We need the running surface for the drive wheels of an indoor luggage cart that steers by turning its two wheels at different speeds.

- It sits on an aluminium hub rim, 136 mm in diameter and 40 wide, and must not creep or come off.
- The axle runs 75 mm above the floor.
- The wheel is taken off sideways through a round opening, 154 mm in diameter, about the axle.
- Wheel load: about 360 N in normal running with the cart full, 1.5 kN for a moment on a door sill. Thrust up to 280 N.
- The cart often turns on the spot, on stone and on carpet.
- Yearly need: 120.

Rim and axle height leave a ring 7 mm thick and 150 mm across, which passes the opening with 2 mm all round. I mould it in TPU straight onto the finished hub, over a bonding primer. That saves a separate tyre to stretch and glue, and the grip on the rim has little to do: 280 N over 17,000 mm² of rim is under 0.02 MPa.

Turning on the spot scrubs a wide flat tread against the floor, as its inner and outer edges travel different distances. So the surface is crowned by 0.5 mm, and a light load runs mostly on the middle. The edges are rounded to 3 mm, so that they neither cut into carpet nor tear on a sill.

The crown also suits the tool. The two halves part at the highest line, and the slope of 0.5 in 20 mm is about 1.4° of draft each way. The parting line runs round the crown, so its flash must be trimmed flush.

CAD program (build123d, mm):

```python
"""Wheel tread."""

from build123d import *

WHEEL_D = 150
WHEEL_W = 40
TREAD_T = 7
TREAD_EDGE_R = 3
TREAD_CROWN = 0.5
HUB_D = WHEEL_D - 2 * TREAD_T

with BuildPart() as tread:
    with BuildSketch(Plane.XZ) as section:
        Polygon((HUB_D / 2, 0), (WHEEL_D / 2 - TREAD_CROWN, 0), (WHEEL_D / 2, WHEEL_W / 2), (WHEEL_D / 2 - TREAD_CROWN, WHEEL_W), (HUB_D / 2, WHEEL_W), align=None)
        fillet(section.vertices().group_by(Axis.X)[1], TREAD_EDGE_R)
    revolve(axis=Axis.Z)

result = tread.part
```
